This is the top plate and backbone of a small indoor robot car; 2,000 are needed a year. Measured from the middle of the rear axle, x to the side and y to the rear, it joins the rear axle's module, on M3 pillars at (±58.5, 43) and (±24, -54.5) mm, to that of the front axle, 136 mm ahead, at (±57.5, -60) and (±24, -155.5), and carries 20 N. On top it must offer two places for Raspberry Pi boards (58 x 49 mm holes) or motor drivers (44 x 44, M3), one for a Jetson Nano (86 x 58, M2.5), a sensor turret of unknown bolt circle, two switches with 6 mm necks, battery straps and small M2 and M3 sensors, and let plugs 17.3 mm wide through from below. The boards are bare underneath. The car may be 250 mm long and 165 mm wide.

Bare boards call for an insulating plate, and a flat part full of holes suits laser cutting, which needs no tool. I use 4 mm acrylic, 226 x 142 mm, tapering to a 112 mm nose with rounded corners.

The weakest section runs across the turret's hole and slots, where 63 mm of width is left. As a beam between the axles, with 20 N in the middle, it sees at most 680 N mm / 167 mm³ = 4 MPa there.

Two cable slots of 30 x 11.5 mm lie at the rear and one of 32 x 12 mm forward, so the 17.3 mm plugs pass. The turret gets a 15 mm hole for its lead and four radial slots, which accept a range of bolt circles. Two slots 53 mm long take the straps. M3 holes are 3.2 mm, close enough to place the pillars. The 2.8 mm holes for M2.5 and the 2.2 mm holes for M2 are drilled after cutting.

The two Raspberry Pi places lie 57 mm apart along the car. Each board is 56 mm wide, so two at one height have 1 mm between them; at 55 mm, the pitch of the motor drivers' places, they would overlap by 1 mm. The boards go on with their pin headers side by side, so that no plug needs that gap. The front place's four holes are thus at y = -15.5 and -64.5 mm.

CAD program (FreeCAD, mm):

```python
"""Deck."""

import math

import FreeCAD as App
import Part
from FreeCAD import Vector

SIDES = (-1, 1)
M3_CLOSE = 3.2
PLATE_T = 4


def pairs(*spots):
    """Each spot and its mirror image across the centre line."""
    return [(side * x, y) for x, y in spots for side in SIDES]


def outline(*spots):
    """A closed outline from its left half, listed from the tail to the nose."""
    return [(-x, y) for x, y in spots] + list(spots[::-1])


def corners(centre, width, length):
    return [(centre[0] + i * width / 2, centre[1] + j * length / 2) for i in SIDES for j in SIDES]


def near(solid, spots):
    """The plate's upright edges at these spots."""
    return [min(solid.Edges, key=lambda e: e.CenterOfMass.distanceToPoint(Vector(x, y, PLATE_T / 2)))
            for x, y in spots]


def holes(spots, diameter):
    return [Part.makeCylinder(diameter / 2, PLATE_T, Vector(x, y, 0)) for x, y in spots]


def slot(spot, length, width, rotation=0):
    """A slot cutter centred on the spot, with its overall length along x before rotation."""
    r = width / 2
    h = length / 2 - r
    wire = Part.Wire([
        Part.LineSegment(Vector(-h, -r, 0), Vector(h, -r, 0)).toShape(),
        Part.Arc(Vector(h, -r, 0), Vector(h + r, 0, 0), Vector(h, r, 0)).toShape(),
        Part.LineSegment(Vector(h, r, 0), Vector(-h, r, 0)).toShape(),
        Part.Arc(Vector(-h, r, 0), Vector(-h - r, 0, 0), Vector(-h, -r, 0)).toShape(),
    ])
    cutter = Part.Face(wire).extrude(Vector(0, 0, PLATE_T))
    cutter.rotate(Vector(0, 0, 0), Vector(0, 0, 1), rotation)
    cutter.translate(Vector(spot[0], spot[1], 0))
    return cutter


STANDOFF_SPOTS = pairs((57.5, -60), (24, -155.5))
SPACER_SPOTS = pairs((58.5, 43), (24, -54.5))
DECK_TAIL, DECK_KINK, DECK_NOSE = (71, 58), (71, -67), (56, -168)
DECK_TAIL_R, DECK_NOSE_R = 19, 15
DECK_SWITCH_D, DECK_SLOT_W = 6.5, 3
TURRET_Y, TURRET_D, TURRET_SLOT_R, TURRET_SLOT_L = -41, 15, 24.5, 26
STRAP_SLOT, STRAP_SLOT_L = (51, -36.5), 53
REAR_SLOT, REAR_SLOT_SIZE = (23.5, 12), (30, 11.5)
FRONT_SLOT_Y, FRONT_SLOT_SIZE = -103.5, (32, 12)
SWITCH_SPOTS = pairs((62.5, -53))
PI_HOLES = corners((10, 17), 58, 49) + corners((-10, -40), 58, 49)  # Raspberry Pi, 56 wide: two fit at one height
DRIVER_HOLES = corners((10, 18), 44, 44) + corners((-10, -37), 44, 44)
SIDE_HOLES = pairs((31.5, 51), (66, 37.5), (61.5, -41), (65, -60), (61.5, -71.5), (20.5, -104))
NOSE_HOLES = pairs((13, -132), (30.5, -135.5), (5.5, -141), (20.5, -144.5), (30.5, -145), (49.5, -152), (5.5, -152),
                   (17, -159), (30.5, -160), (23, -164)) + [(0, -153.5)]
JETSON_HOLES, JETSON_HOLE_D = corners((3.5, 25), 86, 58), 2.8  # Jetson Nano, on M2.5
SENSOR_HOLES, SENSOR_HOLE_D = [(13.5, -126), (-13.5, -152.5)], 2.2  # M2


points = [Vector(x, y, 0) for x, y in outline(DECK_TAIL, DECK_KINK, DECK_NOSE)]
deck = Part.Face(Part.makePolygon(points + points[:1])).extrude(Vector(0, 0, PLATE_T))
deck = deck.makeFillet(DECK_TAIL_R, near(deck, pairs(DECK_TAIL)))
deck = deck.makeFillet(DECK_NOSE_R, near(deck, pairs(DECK_NOSE)))

cutters = holes([(0, TURRET_Y)], TURRET_D)
for angle in (0, 90, 180, 270):
    a = math.radians(angle)
    spot = (TURRET_SLOT_R * math.cos(a), TURRET_Y + TURRET_SLOT_R * math.sin(a))
    cutters.append(slot(spot, TURRET_SLOT_L, DECK_SLOT_W, rotation=angle))
cutters += [slot(spot, STRAP_SLOT_L, DECK_SLOT_W, rotation=90) for spot in pairs(STRAP_SLOT)]
cutters += [slot(spot, *REAR_SLOT_SIZE) for spot in pairs(REAR_SLOT)]
cutters.append(slot((0, FRONT_SLOT_Y), *FRONT_SLOT_SIZE))
cutters += holes(SWITCH_SPOTS, DECK_SWITCH_D)
cutters += holes(STANDOFF_SPOTS + SPACER_SPOTS + PI_HOLES + DRIVER_HOLES + SIDE_HOLES + NOSE_HOLES, M3_CLOSE)
cutters += holes(JETSON_HOLES, JETSON_HOLE_D)
cutters += holes(SENSOR_HOLES, SENSOR_HOLE_D)

result = deck.cut(cutters)
Part.show(result)
```
